Design the head and neck of a flat-sided toy tyrannosaur for children of 8 and over, recognisable from across a classroom. It plugs into an upright cross-piece 2.5 mm thick and 24 mm high. Measured from that piece's centre, there is a slot 7.8 mm high and 2.4 mm wide, and at top and bottom an open notch, also 2.4 mm wide, that starts 9 mm from the centre. Ahead of the cross-piece's face there is room for 90 mm forward, 45 mm up and 25 mm down. It carries no load but its own few grams and the fingers that push it in and rock it. No glue is used, and 20,000 a year are wanted at a cost that allows no tooling.

Everything that says "tyrannosaur" has to be in the outline, so the mouth stands open and both jaws have teeth: twelve above and five below, 1.9 mm high. Plywood 2.5 mm thick is pinched by the 2.4 mm slot and notches, and a laser cuts the teeth without a tool.

The neck starts at the full 24 mm of the cross-piece, so the lugs sit at its very top and bottom, where they best resist rocking. The root bears on the cross-piece's face only between tenon and lugs, over 4.9 mm above the tenon and 4.9 mm below it. An 8 mm tenon enters the 7.8 mm slot and comes out 1 mm behind it. Two lugs, 3.1 mm high, wedge in the notches.

The snout ends 79 mm ahead and the crown 40 mm up. The eye is a 3 mm hole and the nostril a small opening, so both show from either side. The eyelids are only 0.3 mm wide, too fine to cut through, and are engraved 0.3 mm deep on one face.

CAD program (OpenSCAD, mm):

```openscad
// Head and neck: origin on the cross-piece's front face, at mid-height and mid-width; x forward, y up.

$fn = 96;

T = 2.5;  // basswood plywood; the slots follow it, so it is set to each batch's measured thickness
GRIP = 0.2;  // every slot is this much shorter than its tab: twice the laser's scatter
LEAD = 0.4;  // lead-in on the corners of tabs
TAB = 8;
BULKHEAD_H = 24;
BULKHEAD_NOTCH = 3;
TENON_L = T + 1;  // through the cross-piece and 1 out behind it
UPPER_GUM = [[55, 14.3], [62.6, 3.2], [74, -7]];
UPPER_TEETH = 12;
LOWER_GUM = [[47.1, 1.3], [47.9, -4.5], [49.6, -10.4]];
LOWER_TEETH = 5;
TOOTH_H = 1.9;
EYE = [58.8, 21.3];
EYE_D = 3;
EYELID_W = 0.3;  // engraved, as slits this fine can't be cut through
EYELID_DEPTH = 0.3;
EYELIDS = [[[57.2, 24.4], [60.2, 23.6], [61.5, 19.6]], [[56, 23.3], [57, 19.3], [60.3, 18.2]]];
NOSTRIL = [[[72.8, 4.3], [73.6, 1.5]], [[71.1, 2.6], [70.5, 5.2]]];

STEPS = 24;  // segments in an arc, and in each span of a spline
eps = 0.01;

function reverse(list) = [for (i = [len(list) - 1:-1:0]) list[i]];

// Centre of the circle through three points.
function centre(p) =
    let (u = p[1] - p[0], v = p[2] - p[0])
    p[0] + [v.y * (u * u) - u.y * (v * v), u.x * (v * v) - v.x * (u * u)] / (2 * cross(u, v));

// The point a fraction along the arc through three points, moved to the left of its direction.
function arc_at(p, along, left = 0) =
    let (
        m = centre(p),
        turn = sign(cross(p[1] - p[0], p[2] - p[1])),
        a = p[0] - m,
        b = p[2] - m,
        first = atan2(a.y, a.x),
        sweep = (turn * (atan2(b.y, b.x) - first) + 720) % 360,
        angle = first + turn * sweep * along
    )
    m + (norm(a) - turn * left) * [cos(angle), sin(angle)];

function arc(p) = [for (k = [1:STEPS]) k == STEPS ? p[2] : arc_at(p, k / STEPS)];

// Slope at the end of a spline: that of the cubic through its four end points.
// h and s are the lengths and slopes of the spans, from that end.
function end_slope(h, s) =
    let (
        a = (s[1] - s[0]) / (h[0] + h[1]),
        b = (s[2] - s[1]) / (h[1] + h[2])
    )
    s[0] - h[0] * a + h[0] * (h[0] + h[1]) * (b - a) / (h[0] + h[1] + h[2]);

// Slopes at the points from i - 1 on, for continuous curvature; slope i - 1 is c * slope i + d.
function slopes(h, s, last, i, c, d) =
    i == len(h) ? [c * last + d, last] :
    let (
        w = 2 * (h[i - 1] + h[i]) + h[i] * c,
        rest = slopes(h, s, last, i + 1, -h[i - 1] / w,
            (3 * (h[i] * s[i - 1] + h[i - 1] * s[i]) - h[i] * d) / w)
    )
    concat([c * rest[0] + d], rest);

// Cubic spline through four or more points, spaced by their chords.
function spline(p) =
    let (
        n = len(p) - 1,
        h = [for (i = [0:n - 1]) norm(p[i + 1] - p[i])],
        s = [for (i = [0:n - 1]) (p[i + 1] - p[i]) / h[i]],
        m = slopes(h, s, end_slope(reverse(h), reverse(s)), 1, 0, end_slope(h, s))
    )
    [for (i = [0:n - 1], k = [1:STEPS])
        let (u = k / STEPS, v = 1 - u)
        k == STEPS ? p[i + 1] :
        p[i] * (1 + 2 * u) * v * v + p[i + 1] * (3 - 2 * u) * u * u
            + h[i] * u * v * (m[i] * v - m[i + 1] * u)];

function trace(p) = len(p) == 2 ? [p[1]] : len(p) == 3 ? arc(p) : spline(p);

// A closed outline. Each run goes on from the last one's end: one point is a line, two an arc, more a spline.
module outline(runs) {
    n = len(runs);
    polygon([for (i = [0:n - 1])
        let (before = runs[(i + n - 1) % n], start = before[len(before) - 1])
        each trace(concat([start], runs[i]))]);
}

// A tab that stands on the origin and points along y, with its lead-in.
module tab(width, length = T) {
    polygon([
        [-width / 2, 0], [width / 2, 0],
        [width / 2, length - LEAD], [width / 2 - LEAD, length],
        [-width / 2 + LEAD, length], [-width / 2, length - LEAD]
    ]);
}

// The tenon and two lugs by which the head holds in the cross-piece, the bulkhead; way is +1 or -1 along x.
module root(way) {
    rotate(-90 * way) tab(TAB, TENON_L);
    for (side = [-1, 1])
        translate([0, side * (BULKHEAD_H - BULKHEAD_NOTCH - GRIP / 2) / 2])
            rotate(-90 * way) tab(BULKHEAD_NOTCH + GRIP / 2);
}

// Runs for a row of even teeth on the arc through the three points of gum.
function teeth(gum, count, side) =
    [for (k = [1:2 * count]) [arc_at(gum, k / (2 * count), side * TOOTH_H * (k % 2))]];

// A round-ended slot along the arc through three points.
module slot_arc(p, width) {
    polygon(concat(
        [for (k = [0:STEPS]) arc_at(p, k / STEPS, width / 2)],
        [for (k = [STEPS:-1:0]) arc_at(p, k / STEPS, -width / 2)]
    ));
    for (end = [p[0], p[2]])
        translate(end) circle(d = width);
}

half = BULKHEAD_H / 2;

module profile() {
    difference() {
        union() {
            outline(concat(
                [
                    [[2.5, 12.6], [5.5, 15], [9, 20], [13, 25.5], [17, 29.5], [20.5, 32], [25, 34], [29.5, 37], [34.5, 38.8], [39.5, 39.7], [43, 40]],
                    [[48.5, 36.5], [53, 33.5], [57, 29.5]],
                    [[60.5, 29], [63.5, 27.3], [64.8, 23.5], [66.5, 20.3], [69.5, 17.5], [72.3, 14], [73.5, 9], [76.5, 3.5], [79, -1.5], [78.8, -5.5], [76.8, -7.6], [74.5, -8]],
                    [UPPER_GUM[2]]
                ],
                teeth(reverse(UPPER_GUM), UPPER_TEETH, 1),
                [
                    [[52.8, 15.2], [49.3, 13.7], [45.5, 10]],
                    [[47, 8.3], [48, 5.5], [48.8, 3]],
                    [LOWER_GUM[0]]
                ],
                teeth(LOWER_GUM, LOWER_TEETH, 1),
                [
                    [[50.7, -12], [51.8, -15.5], [54.8, -19.8]],
                    [[54, -21.6], [50.7, -21.7], [48.2, -20.3]],
                    [[45, -12.5], [42, -6.8], [38, 0.8], [34.5, 5.5], [31.5, 8.5]],
                    [[29.5, 8.5]],
                    [[26.3, 3.8], [21.5, 0.5]],
                    [[19, -2.7], [14.5, -5.8]],
                    [[11.5, -8.3], [7.5, -10.2]],
                    [[3.8, -11.6], [0, -half]],
                    [[0, half]]
                ]
            ));
            root(-1);
        }
        translate(EYE) circle(d = EYE_D);
        outline(NOSTRIL);
    }
}

module head() {
    difference() {
        linear_extrude(height = T, center = true) profile();
        translate([0, 0, T / 2 - EYELID_DEPTH])
            linear_extrude(height = EYELID_DEPTH + eps)
                for (lid = EYELIDS)
                    slot_arc(lid, EYELID_W);
    }
}

head();
```
